The job is the face of a small robot's head, in front of its camera. All sizes are from the tilt axis at the head's middle.

The lens is 7 mm across, 2 up, and ends 24.6 forward; it must be protected in a fall but still screw in and out for focus. Below, a cradle floor 18.2 down has M2 threads 6.5 either side, 12 back. A hood goes on last, outside the face: 52.4 wide inside, with 2.2 mm holes at 18 forward and 8 back, both 12 up, and a brow whose lower edge is 16 up, but 16.9 up within 18 of the middle. On the left the tilt horn's four M2 screws, heads 4 mm, lie on a 13 mm circle round the axis, straight above, below, before and behind it with the head level, and go in from outside once the face is on; so do its centre screw and, on the right, a pivot screw with a 6 mm head. The head nods 45° each way over a neck fork whose floor is 33.5 down, with a screw head 1.6 high at its centre. Quantity: 1,000 a year.

A square chin would come within 0.7 mm of the neck's floor at full nod. I fold the chin back at 45° before the jaw, which leaves 3.6 mm even over the screw head.

The face is 1.2 mm 5052-H32, laser-cut and bent. Its front lies 27 forward, so the lens ends 2.4 behind it, and a 7.5 mm hole lets the barrel through for focusing. The jaw runs back under the cradle floor to its two screws.

At the temples two side arms fold back, 52.1 over their outsides, which leaves 0.15 a side in the hood. They carry clinch nuts for the hood's screws. Each arm ends in a 23 mm ring round the tilt axis, with a 12 mm window for the centre and pivot screws. The left ring also has crossed slots, 4.6 wide, through which the horn's four screws and their driver pass. Thin slits mark the face round the lens.

The model, in CadQuery:

```python
"""Face mask."""

import math
import cadquery as cq

T_COVER = 1.2
FOLD_PLAY = 0.3  # two bends stray by this much, so a U is this much wider than what goes into it; its screws draw it home
M2 = 2
M25 = 2.5
M3 = 3
CLEAR_M2 = 2.2
SMALL_NUT_HOLE = 3.6
HORN_PCD = 13
LEAD_IN = 0.3
HEAD_X = 27.4
FACE_Y = -27
FACE_H = 15.2
CHIN_H = -13
JAW_H = -19.4
JAW_END = 18
EAR_WINDOW = 12
BROW_SLIT = (18, 15.9, 16.9)
LENS_H = 2
LENS_HOLE = 7.5
HOOD_SCREWS, JAW_SCREW, JAW_SCALLOP = [(-18, 12), (8, 12)], (6.5, 12), (6, 1.5)  # the scallop's radius and depth
MASK_X, EAR_RING = HEAD_X - T_COVER - FOLD_PLAY / 2, 23


def outline(*corners):
    """A polygon; a third number rounds that corner."""
    points = [c[:2] for c in corners]
    shape = cq.Sketch().polygon(points + points[:1])
    for x, y, radius in (c for c in corners if len(c) == 3):
        shape = shape.reset().vertices(cq.NearestToPointSelector((x, y, 0))).fillet(radius)
    return shape.reset()


def symmetric(*half):
    return outline(*half, *[(-c[0], *c[1:]) for c in reversed(half)])


def pairs(*points):
    return [(s * x, y) for x, y in points for s in (-1, 1)]


def fold(plane, start, end, angle, t):
    """Bends the sheet that lies on plane, left of the edge from start to end, away from the plane's normal.
    Returns the bend and the plane of the new flange: origin across from start, y away from the bend."""
    a, b = (plane.toWorldCoords(p) for p in (start, end))
    root = cq.Plane(a, a - b, plane.zDir)
    width = (a - b).Length
    bend = (
        cq.Workplane(cq.Plane(a, root.xDir, root.yDir * -1))
        .polyline([(0, 0), (-width, 0), (-width, t), (0, t)])
        .close()
        .revolve(angle, (0, -t), (-1, -t))
    )
    s, c = math.sin(math.radians(angle)), math.cos(math.radians(angle))
    flange = cq.Plane(root.toWorldCoords((0, t * s, t * c - t)), root.xDir, root.yDir * s + root.zDir * c)
    return bend, flange


def trace(plane, *path):
    """A slit along a path that starts in a round eye."""
    slit = cq.Workplane(plane).pushPoints([path[0]]).circle(0.9).extrude(T_COVER)
    for a, b in zip(path, path[1:]):
        slit = slit.union(
            cq.Workplane(plane)
            .pushPoints([((a[0] + b[0]) / 2, (a[1] + b[1]) / 2)])
            .slot2D(math.dist(a, b) + 1, 1, math.degrees(math.atan2(b[1] - a[1], b[0] - a[0])))
            .extrude(T_COVER)
        )
    return slit


PAN_HEADS = {M2: (4, 1.6), M25: (5, 2.1), M3: (5.6, 2.4)}  # ISO 7045

t, face = T_COVER, cq.Plane.named("XZ", origin=(0, FACE_Y + T_COVER, 0))
setback = 2 * t * math.tan(math.radians(22.5))
half, chin, bevel = MASK_X - 2 * t, CHIN_H + setback, (CHIN_H - JAW_H) * math.sqrt(2) - 2 * setback
chin_x, jaw_x, temple = 16, 13, 5.5

front = (
    cq.Workplane(face)
    .placeSketch(symmetric((chin_x, chin), (18.5, -1.3, 2), (half, temple - 2), (half, FACE_H), (BROW_SLIT[0] - 0.5, FACE_H), (BROW_SLIT[0] - 1.5, BROW_SLIT[1])))
    .extrude(t)
    .pushPoints([(0, LENS_H)])
    .circle(LENS_HOLE / 2)
    .cutBlind(t)
)
for x, z in pairs((1, 1), (1, -1)):
    front = front.cut(trace(face, (x * 12.4, LENS_H + z * 6.8), (x * 5.5, LENS_H + z * 6.8), (x * 4.5, LENS_H + z * 5.8)))
front = front.cut(trace(face, (-10, 12), (-18, 12), (-20.5, 9.5)))

right_bend, _ = fold(face, (half, temple), (half, FACE_H), 90, t)
left_bend, _ = fold(face, (-half, FACE_H), (-half, temple), 90, t)

# each side arm ends in a ring round the tilt axis
arm = (
    cq.Workplane("YZ")
    .placeSketch(outline((FACE_Y + 2 * t, temple), (0, temple), (0, 0), (EAR_RING / 2, 0), (EAR_RING / 2, FACE_H, 2), (FACE_Y + 2 * t, FACE_H)))
    .extrude(t)
    .pushPoints([(0, 0)])
    .circle(EAR_RING / 2)
    .extrude(t)
    .pushPoints([(0, 0)])
    .circle(EAR_WINDOW / 2)
    .cutBlind(t)
    .pushPoints(HOOD_SCREWS)
    .circle(SMALL_NUT_HOLE / 2)
    .cutBlind(t)
)

# notches that pass the horn's screws
notch = PAN_HEADS[M2][0] + 2 * LEAD_IN
horn_arm = (
    arm.pushPoints([(0, 0)])
    .slot2D(HORN_PCD + notch, notch)
    .cutBlind(t)
    .pushPoints([(0, 0)])
    .slot2D(HORN_PCD + notch, notch, 90)
    .cutBlind(t)
)

chin_bend, facet = fold(face, (-chin_x, chin), (chin_x, chin), 45, t)
chin_plate = (
    cq.Workplane(facet)
    .center(-chin_x, 0)
    .placeSketch(symmetric((chin_x, 0), (jaw_x, bevel)))
    .extrude(t)
)
jaw_bend, _ = fold(facet, (jaw_x - chin_x, bevel), (-jaw_x - chin_x, bevel), 45, t)
jaw = (
    cq.Workplane("XY", origin=(0, 0, JAW_H))
    .placeSketch(symmetric((jaw_x, FACE_Y + CHIN_H - JAW_H + setback), (jaw_x - 1, JAW_END, 1)))
    .extrude(t)
    .pushPoints(pairs(JAW_SCREW))
    .circle(CLEAR_M2 / 2)
    .cutBlind(t)
    .pushPoints([(0, JAW_END + JAW_SCALLOP[0] - JAW_SCALLOP[1])])
    .circle(JAW_SCALLOP[0])
    .cutBlind(t)
)

result = (
    front.union(right_bend)
    .union(left_bend)
    .union(horn_arm.translate((MASK_X - t, 0, 0)))
    .union(arm.translate((-MASK_X, 0, 0)))
    .union(chin_bend)
    .union(chin_plate)
    .union(jaw_bend)
    .union(jaw)
)
```
